- Connects a lamp carrier to the two parallel links that raise it, and keeps the lamp parallel to the pipe.
- Datum: the inner link's pivot; x forward along the pipe, y outward.
- Pivots: 6 mm pins, turned to 5.96 mm, at (0, 0) and (20, 22). Both links end in forks with a gap of 11.4 mm.
- Lamp plate: 8 mm thick, front face at x = -35, square to the lamp, whose axis lies at y = 70. It must not turn on its seat. Its mortise, centred at y = 16, is 10.4 mm high and 11.4 mm wide; its two screw holes are 4.5 mm.
- A sheet heat shield lies between lamp and links, with its underside at y = 34.
- Load: about 15 N of lamp and fittings, plus knocks in handling.
- Next to a 1,000 W lamp; no grease.
- 240 a year.

Everything this part joins lies in one plane, so it is a flat plate: laser-cut from 12 mm 6061 and faced to 11 mm, which gives 0.4 mm of play in the links' forks.

The outline runs from the lamp plate's face at x = -35 to the two pivots. Both holes are reamed in one jig, because their spacing must match the links' other ends to keep the lamp parallel. Hard anodising gives the lightly loaded pins a dry running surface. A coat of 0.03 mm closes each hole by as much, so they are reamed to 6.03 mm first and finish at 6 mm, which leaves the pins 0.04 mm of play.

The rear edge has a tenon 10.3 mm high and 5 mm long that enters the lamp plate. It stops the plate from turning, which two screws in line on an 11 mm edge would resist poorly. With 0.1 mm of play in the mortise it bears at about 0.5° (0.1/11), before the screws meet the sides of their holes at about 1.1° (0.25/12.5). A tenon 10 mm high, with 0.4 mm of play, would bear only at about 2°, after the screws.

The laser leaves stock on the rear edge and the tenon's flanks. A square-cornered end mill, with its axis along x, takes both to size in one set-up, because a radius at the tenon's foot would hold the lamp plate off its seat. The tenon is milled to 10.27 mm, and the coat brings it to 10.3 mm. The two screws are M4, at y = 3.5 and 28.5, one on each side of the tenon.

The top edge at y = 34 is the heat shield's seat, with two M3 threads.

The model, in FreeCAD:

```python
"""Keel."""

import FreeCAD as App
import Part
from FreeCAD import Vector

PITCH = {3: 0.5, 4: 0.7, 5: 0.8, 6: 1, 8: 1.25}
LEAD_IN = 0.5
LINK_OFFSET = (20, 22)
TONGUE = 11
TONGUE_END = 18
LINK_PIN = 6
CUP_START = -35
KEEL_BOTTOM = -2
KEEL_TOP = 34
KEEL_SCREWS = (3.5, 28.5)
TENON_HEIGHT = 16
TENON_WIDTH = 10.3  # 0.1 less than the mortise, so that the tenon bears before the screws do
TENON_LENGTH = 5
SHIELD_SCREWS = (-12, 6)


def under(points, z):
    return [(Vector(*p, z), Vector(0, 0, 1)) for p in points]


def holes(places, d, depth):
    return [Part.makeCylinder(d / 2, depth, point, direction) for point, direction in places]


def lead_ins(places, d):
    return [Part.makeCone(d / 2 + LEAD_IN, d / 2 - 0.2, LEAD_IN + 0.2, point, direction) for point, direction in places]


def seats(places, d, depth):
    return holes(places, d, depth) + lead_ins(places, d)


def blind_threads(places, d, depth):
    return holes(places, d, depth) + holes(places, d - PITCH[d], depth + 3 * PITCH[d])


def slot(start, end, width):
    along = (end - start).normalize() * (width / 2)
    side = Vector(-along.y, along.x, 0)
    return Part.Wire([
        Part.LineSegment(start - side, end - side).toShape(),
        Part.Arc(end - side, end + along, end + side).toShape(),
        Part.LineSegment(end + side, start + side).toShape(),
        Part.Arc(start + side, start - along, start - side).toShape(),
    ])


outline = [(CUP_START, KEEL_BOTTOM), (0, KEEL_BOTTOM), LINK_OFFSET, (LINK_OFFSET[0], KEEL_TOP), (CUP_START, KEEL_TOP)]
body = Part.Face(Part.makePolygon([Vector(*p, 0) for p in outline + outline[:1]])).extrude(Vector(0, 0, TONGUE))
tongue = Part.Face(slot(Vector(0, 0, 0), Vector(*LINK_OFFSET, 0), TONGUE_END)).extrude(Vector(0, 0, TONGUE))
tenon = Part.makeBox(2 * TENON_LENGTH, TENON_WIDTH, TONGUE, Vector(CUP_START - TENON_LENGTH, TENON_HEIGHT - TENON_WIDTH / 2, 0))
part = body.fuse(tongue).fuse(tenon).removeSplitter()

tools = seats(under([(0, 0), LINK_OFFSET], 0), LINK_PIN, TONGUE)
tools += blind_threads([(Vector(CUP_START, y, TONGUE / 2), Vector(1, 0, 0)) for y in KEEL_SCREWS], 4, 14)
tools += blind_threads([(Vector(x, KEEL_TOP, TONGUE / 2), Vector(0, -1, 0)) for x in SHIELD_SCREWS], 3, 8)
for tool in tools:
    part = part.cut(tool)

result = part
Part.show(result)
```
